Please design the housing for an upright belt pulley. Datum: shaft axis at the mounting plane, x towards the beam.

The shaft comes as a pressed set, lowered in from above: a 42 x 12 bearing at z 6, a pulley with 54 mm flanges from z 18.6 to 55.4, and a 55 x 13 bearing at z 56 with a 60.7 mm snap ring from z 65.8 to 66.9. An adapter closes the top at z 79, with a 62 mm spigot 11.7 long and four M6 at (±35, ±20). It must line up with the bearings.

At x 42.5 a collar has M5 threads at y ±37.5, z 25 and 49, and 5 mm dowels at y ±22, z 11.5. The belt, 32 wide about z 37, leaves through that face within y ±27 and pulls with 3,200 N. A fitter must thread a new belt with the shaft in place. Two side covers close the housing, each with four M5 screws at x -41 and 34, z 12.5 and 67, that reach 8 mm in. An end plate closes the back with four M4 at y ±36, z 6 and 73.5, that reach 7 mm in. Keep 0.5 mm off the mounting plane. Yearly need: 400.

The shaft set decides the bores. The upper seat is 55.02 mm, so the 54 mm flanges pass through it on the way down. Both seats and the 62.02 mm recess for the adapter are bored from above in one set-up, which keeps gearbox and shaft in line.

The block is 6061-T6, milled to 92 x 86 x 78.5 mm. A room 39 mm high is cut through from the sides and back, so the belt can be laid round the pulley and the M5 screws reached. That leaves slabs of 17 and 22.5 mm, joined by a 13 mm front wall with a 62 x 38 mm window for the belt.

The pull lies about midway between the bearings: 1,600 N each, or 1,600 / (55 × 8) = 3.6 MPa on the upper seat. It presses the front face on the collar, so the screws don't carry it. A 37 mm relief under the lower bearing keeps its inner ring and the shaft's end free.

CAD program (build123d, mm):

```python
"""Drive housing."""

import math
from typing import NamedTuple
from build123d import *

BELT_Z = 37
GEAR_X = -72.5
RELIEF = 0.5  # collars and housings stand clear of the body's mounting face
EDGE = 0.5
SLIP = 0.02  # clearance of pilots and slip fits
PULLEY_W = 34
COLLAR_L = 30
WINDOW_H = 38
WINDOW_R = 6.5
DOWEL_D, DOWEL_L, DOWEL_Y = 5, 12, 22
HOUSING_W = 98
COVER_T = 6
COVER_PITCH = 75
CORE_W = HOUSING_W - 2 * COVER_T
IDLER_H = 2 * (BELT_Z - RELIEF)
END_SCREW_Y = 36
CHEEK_SCREW_Z = 11
DRIVE_L = 92
DRIVE_TOP = 79
DRIVE_H = DRIVE_TOP - RELIEF
DRIVE_SCREW_Z = 12
DRIVE_END_SCREW_Z = 5.5
JAW_Z, DRIVE_WALL, WINDOW_W = (17.5, 56.5), 13, 62  # the room for the pulley
WALL_SCREW_Y, WALL_SCREW_Z = 37.5, 12
DRIVE_FRONT = -COLLAR_L - GEAR_X
DRIVE_BACK = DRIVE_FRONT - DRIVE_L
B6004, B6006 = (20, 42, 12, 27), (30, 55, 13, 38.2)
DRIVE_SPACER = (B6004[0] + 0.1, 28, 2)
HEAD_T = 2
PULLEY_Z = (BELT_Z - PULLEY_W / 2, BELT_Z + PULLEY_W / 2)
BEARING_Z = (PULLEY_Z[0] - DRIVE_SPACER[2] - B6004[2], PULLEY_Z[1] + HEAD_T)
SUMP_D = 37
SUMP_DEPTH = 2.5
FOOT_SCREW_X = 35
FOOT_SCREW_Y = 20
SPIGOT_D, REGISTER_DEPTH = 62, 14  # the spigot and its recess in the drive housing
PITCH = {3: 0.5, 4: 0.7, 5: 0.8, 6: 1, 8: 1.25, 12: 1.5}  # M12 is a fine thread
CLEARANCE = {3: 3.4, 4: 4.5, 5: 5.5, 6: 6.6}
COUNTERBORE = {3: 6, 4: 8, 5: 9.5, 6: 11}
DRILL_POINT = 118
EAST = (1, 0, 0)
WEST = (-1, 0, 0)
NORTH = (0, 1, 0)
SOUTH = (0, -1, 0)
DOWN = (0, 0, -1)
BOTH = (-1, 1)


def corners(outline):
    """For each corner: where its arc begins, its middle and where it ends."""
    points = [Vector(u, v) for u, v, _ in outline]
    for k, (_, _, radius) in enumerate(outline):
        here = points[k]
        back, on = (points[k - 1] - here).normalized(), (points[(k + 1) % len(points)] - here).normalized()
        half = math.radians(back.get_angle(on)) / 2
        leg = radius / math.tan(half)
        middle = here + (back + on).normalized() * (radius / math.sin(half) - radius) if radius else here
        yield here + back * leg, middle, here + on * leg


class Outline(BaseSketchObject):
    def __init__(self, outline, mode=Mode.ADD):
        turns, edges = list(corners(outline)), []
        for (start, middle, end), (following, _, _) in zip(turns, turns[1:] + turns[:1]):
            if (end - start).length > 1e-6:
                edges.append(Edge.make_three_point_arc(start, middle, end))
            if (following - end).length > 1e-6:
                edges.append(Edge.make_line(end, following))
        face = Face(Wire(edges))
        super().__init__(face if face.normal_at().Z > 0 else -face, mode=mode)


def span(u0, u1, v0, v1, radius=0):
    return [(u0, v0, radius), (u1, v0, radius), (u1, v1, radius), (u0, v1, radius)]


def about(u, v, wide, high, radius=0):
    return span(u - wide / 2, u + wide / 2, v - high / 2, v + high / 2, radius)


def cropped(u0, u1, v0, v1, cut):
    """A rectangle with chamfered corners."""
    return [(u, v, 0) for u, v in ((u0 + cut, v0), (u1 - cut, v0), (u1, v0 + cut), (u1, v1 - cut), (u1 - cut, v1), (u0 + cut, v1), (u0, v1 - cut), (u0, v0 + cut))]


def four(x, y, z):
    return [(i * x, j * y, z) for i in BOTH for j in BOTH]


def turned(profile):
    """The section through corners (radius, z), to be revolved about Z."""
    with BuildSketch(Plane.XZ) as section:
        Outline([(r, z, 0) for r, z in profile])
    return section.sketch


class Holes(NamedTuple):
    points: list
    way: tuple
    d: float
    depth: float
    through: bool = False
    thread: int = 0
    thread_depth: float = 0
    reamed_depth: float = 0
    sink_d: float = 0
    sunk: float = 0
    conical: bool = False


def tapped(m, points, way, engaged):
    thread_depth = engaged + 1.5 * PITCH[m] + 0.1
    return Holes(points, way, m - PITCH[m], thread_depth + 2 * PITCH[m], thread=m, thread_depth=thread_depth)


def cleared(m, points, way, length, sunk=0, sink_d=None):
    return Holes(points, way, CLEARANCE[m], length, True, sink_d=(sink_d or COUNTERBORE[m]) if sunk else 0, sunk=sunk)


def before_reaming(d):
    return 0.2 if d <= 13 else 0.5


def reamed(d, points, way, depth, through=False):
    return Holes(points, way, d, depth if through else depth + 1, through, reamed_depth=depth)


class Drilled(BasePartObject):
    """Cuts the holes of a table."""

    def __init__(self, *table):
        cutters = []
        for h in table:
            r, profile = h.d / 2, [(0, 0)]
            if h.conical:
                profile += [(h.sink_d / 2, 0), (r, h.sink_d / 2 - r)]
            elif h.sunk:
                profile += [(h.sink_d / 2, 0), (h.sink_d / 2, h.sunk), (r, h.sunk)]
            elif h.thread:
                profile += [(h.thread / 2, 0), (h.thread / 2, h.thread_depth)] + [(r, h.thread_depth)] * (h.thread_depth < h.depth)
            elif 0 < h.reamed_depth < h.depth:
                r -= before_reaming(h.d) / 2
                profile += [(h.d / 2, 0), (h.d / 2, h.reamed_depth), (r, h.reamed_depth)]
            else:
                profile += [(r, 0)]
            if h.thread_depth < h.depth:
                profile += [(r, h.depth)]
            profile += [(0, h.depth + (0 if h.through else r / math.tan(math.radians(DRILL_POINT / 2))))]
            cutter = Solid.revolve(Face(Wire.make_polygon([(a, 0, b) for a, b in profile])), 360, Axis.Z)
            cutters += [cutter.moved(Plane(point, z_dir=h.way).location) for point in h.points]
        super().__init__(Part(cutters), mode=Mode.SUBTRACT)


CHEEK_ROWS = (RELIEF + CHEEK_SCREW_Z, RELIEF + IDLER_H - CHEEK_SCREW_Z)
WALL_SCREWS = [(j * WALL_SCREW_Y, BELT_Z + k * WALL_SCREW_Z) for j in BOTH for k in BOTH]
COVER_ENGAGED = 8
DRIVE_OUTLINE = cropped(DRIVE_BACK, DRIVE_FRONT, -CORE_W / 2, CORE_W / 2, EDGE)
LOWER_SEAT, UPPER_SEAT = B6004[1] + SLIP, B6006[1] + SLIP
REGISTER_D, REGISTER_Z = SPIGOT_D + SLIP, DRIVE_TOP - REGISTER_DEPTH
DRIVE_MIDDLE = (DRIVE_BACK + DRIVE_FRONT) / 2
DRIVE_WINDOW = about(0, BELT_Z, WINDOW_W, WINDOW_H, WINDOW_R)
DRIVE_COVER_SCREWS = [(DRIVE_MIDDLE + i * COVER_PITCH / 2, z) for i in BOTH for z in (RELIEF + DRIVE_SCREW_Z, DRIVE_TOP - DRIVE_SCREW_Z)]
DRIVE_HOLES = dict(
    foot=tapped(6, four(FOOT_SCREW_X, FOOT_SCREW_Y, DRIVE_TOP), DOWN, 11),
    collar=cleared(5, [(DRIVE_FRONT, y, z) for y, z in WALL_SCREWS], WEST, DRIVE_WALL),
    dowels=reamed(DOWEL_D, [(DRIVE_FRONT, j * DOWEL_Y, CHEEK_ROWS[0]) for j in BOTH], WEST, DOWEL_L / 2 + 1),
    end=tapped(4, [(DRIVE_BACK, j * END_SCREW_Y, z) for j in BOTH for z in (RELIEF + DRIVE_END_SCREW_Z, DRIVE_TOP - DRIVE_END_SCREW_Z)], EAST, 7),
    near=tapped(5, [(x, -CORE_W / 2, z) for x, z in DRIVE_COVER_SCREWS], NORTH, COVER_ENGAGED),
    far=tapped(5, [(x, CORE_W / 2, z) for x, z in DRIVE_COVER_SCREWS], SOUTH, COVER_ENGAGED),
)

lower, upper, register, floor = LOWER_SEAT / 2, UPPER_SEAT / 2, REGISTER_D / 2, BEARING_Z[0]
bore = [(0, floor - SUMP_DEPTH), (SUMP_D / 2, floor - SUMP_DEPTH), (SUMP_D / 2, floor), (lower, floor), (lower, JAW_Z[0] - EDGE), (lower + EDGE, JAW_Z[0]),
        (upper, JAW_Z[1]), (upper, REGISTER_Z - EDGE), (upper + EDGE, REGISTER_Z),
        (register, REGISTER_Z), (register, DRIVE_TOP - EDGE), (register + EDGE, DRIVE_TOP), (0, DRIVE_TOP)]
with BuildPart() as housing:
    with BuildSketch(Plane.XY.offset(RELIEF)):
        Outline(DRIVE_OUTLINE)
    extrude(amount=DRIVE_H)
    chamfer(housing.edges().group_by(Axis.Z)[-1], EDGE)
    with BuildSketch(Plane.XZ):
        Outline(span(DRIVE_BACK, DRIVE_FRONT - DRIVE_WALL, *JAW_Z))
    extrude(amount=CORE_W / 2, both=True, mode=Mode.SUBTRACT)
    with BuildSketch(Plane.YZ.offset(DRIVE_FRONT)):
        Outline(DRIVE_WINDOW)
    extrude(amount=-DRIVE_WALL, mode=Mode.SUBTRACT)
    revolve(turned(bore), Axis.Z, mode=Mode.SUBTRACT)
    Drilled(*DRIVE_HOLES.values())

result = housing.part
```
